Two of these run side by side in a 33 mm space in a robot reducer, orbiting by 1.8 mm in opposite phase inside 40 pins, 8.996 mm across and seated outward in 9 mm grooves on a 204 mm circle, and each must creep one fortieth of a turn against the pins for each turn of its cranks on their carrier, with no more than 0.6 arc-minutes of play. About its centre, three cranks at radius 52.5 mm and 60, 180 and 300 degrees drive it through 9 mm rollers on 32 mm eccentrics; the carrier's posts at 0, 120 and 240 degrees, 20 mm wide at 40 mm out and spreading to 32 degrees either side at radius 82 mm, pass through it, as does a 42 mm central shaft. Each carries 785 N m at rated load and 3,920 N m in an emergency, in grease, and 10,000 are needed a year.

Rollers run directly in the crank bores and pins on the lobes, so both need hard, ground surfaces over a tough core. That points to 16MnCr5: forged with its openings, milled, case-hardened, then ground on faces, bores and lobes.

Thirty-nine lobes in 40 pins give the creep. The lobes are ground to stand 0.0055 mm off the seated pins on the driving flanks. With a lever of 39 × 1.8 = 70.2 mm, that makes 0.27 arc-minutes each way, 0.54 in all. They are set a quarter pitch off the bores, so the second disc is the same piece turned over.

A thickness of 16.2 mm leaves 0.2 mm beside and between the discs. The bores are 32 + 2 × 9 = 50 mm. The windows follow the posts 3 mm away: the orbit plus 1.2 mm. A 47 mm centre hole clears the shaft by 0.7 mm at full throw and leaves a 4 mm web to each bore, the thinnest in the disc. Six small holes let grease through, and 0.3 mm chamfers lead the pins in.

The part in FreeCAD (millimetres):

```python
"""Cycloid disc."""

from math import cos, radians, sin
import FreeCAD as App
import Part
from FreeCAD import Vector

PINS, PIN_CIRCLE, PIN_D, THROW = 40, 204, 9, 1.8
LOBES = PINS - 1
LOBE_PHASE = 90 / LOBES  # a quarter pitch off the bores, so that the second disc is the first turned over
LOBE_CIRCLE, LOBE_PIN = PIN_CIRCLE - 0.02, PIN_D - 0.01  # generate the lobes
LOBE_CHAMFER = 0.3  # leads the pins in
LAND_BOTTOM = 29
LAND_TOP = 62
END_PLAY = 0.2  # beside each disc
DISC_T = (LAND_TOP - LAND_BOTTOM - 3 * END_PLAY) / 2
PASSAGE_D = 47  # for the central shaft
GREASE_HOLE, GREASE_R, GREASE_ANGLES = 6.6, 84, (-43, 43)  # through the discs; they also take the fixture's screws
ECCENTRIC_D = 32
ROLLER_D = 9
DISC_BORE = ECCENTRIC_D + 2 * ROLLER_D
LAND_ANGLES, CRANK_ANGLES = (0, 120, 240), (60, 180, 300)
POST_INNER, POST_INNER_HALF, POST_R, POST_HALF_ANGLE, POST_CORNER = 40, 10, 82, 32, 7
WINDOW_GAP = THROW + 1.2  # between a post and its window
MOUTH = 0.5
MODULE = 1.25
INPUT_TEETH = 16
GEAR_TEETH = 68
CRANK_R = MODULE * (INPUT_TEETH + GEAR_TEETH) / 2


def polar(r, angle):
    return r * cos(radians(angle)), r * sin(radians(angle))


def on_lands(points):
    """Points set out from the first post, repeated at all three."""
    return [(x * cos(radians(a)) - y * sin(radians(a)), x * sin(radians(a)) + y * cos(radians(a))) for a in LAND_ANGLES for x, y in points]


CRANKS_AT = [polar(CRANK_R, a) for a in CRANK_ANGLES]
GREASE_AT = on_lands([polar(GREASE_R, a) for a in GREASE_ANGLES])


def half_section(outline):
    points = [Vector(d / 2, 0, z) for d, z in outline]
    return Part.Face(Part.makePolygon(points + points[:1]))


def through_hole(d, bottom, top, mouth=MOUTH):
    """A hole with both mouths chamfered."""
    section = half_section([(0, bottom), (d + 2 * mouth, bottom), (d, bottom + mouth), (d, top - mouth), (d + 2 * mouth, top), (0, top)])
    return section.revolve(Vector(0, 0, 0), Vector(0, 0, 1), 360)


def lobe_point(t, offset):
    """The path of a pin's centre round the disc, offset inward. t counts lobes from a root."""
    a = t * 360 / LOBES
    ring, orbit = complex(*polar(LOBE_CIRCLE / 2, a + LOBE_PHASE)), complex(*polar(THROW, PINS * a + LOBE_PHASE))
    normal = ring - PINS * orbit
    p = ring - orbit - offset * normal / abs(normal)
    return p.real, p.imag


def lobed_outline(inset, z):
    """All lobes at height z, set in from their flanks."""
    steps = [(1 - cos(radians(180 * k / 32))) / 2 for k in range(33)]
    edges = []
    for lobe in range(LOBES):
        curve = Part.BSplineCurve()
        curve.interpolate([Vector(*lobe_point(lobe + t, LOBE_PIN / 2 + inset), z) for t in steps])
        edges.append(curve.toShape())
    return Part.Wire(edges)


def post_section(grow):
    """The first post, grown to its window in a disc."""
    x, y = polar(POST_R, POST_HALF_ANGLE)
    sides = Part.makePolygon([Vector(x, y, 0), Vector(POST_INNER, POST_INNER_HALF, 0), Vector(POST_INNER, -POST_INNER_HALF, 0), Vector(x, -y, 0)])
    arc = Part.Arc(Vector(x, -y, 0), Vector(POST_R, 0, 0), Vector(x, y, 0)).toShape()
    post = Part.Face(Part.Wire(sides.Edges + [arc])).extrude(Vector(0, 0, -DISC_T))
    post = post.makeFillet(POST_CORNER, [e for e in post.Edges if e.BoundBox.ZLength > DISC_T / 2])
    top = max(post.Faces, key=lambda f: f.CenterOfMass.z)
    return top.makeOffset2D(grow)


face, edge = DISC_T / 2, DISC_T / 2 - LOBE_CHAMFER
outlines = [lobed_outline(inset, z) for inset, z in ((LOBE_CHAMFER, -face), (0, -edge), (0, edge), (LOBE_CHAMFER, face))]
window = post_section(WINDOW_GAP).translated(Vector(0, 0, -face)).extrude(Vector(0, 0, DISC_T))
disc = Part.makeLoft(outlines, True, True)
cuts = [window.rotated(Vector(0, 0, 0), Vector(0, 0, 1), a) for a in LAND_ANGLES]
for d, places in (DISC_BORE, CRANKS_AT), (PASSAGE_D, [(0, 0)]), (GREASE_HOLE, GREASE_AT):
    hole = through_hole(d, -face, face)
    cuts += [hole.translated(Vector(x, y, 0)) for x, y in places]

result = disc.cut(cuts)
Part.show(result)
```
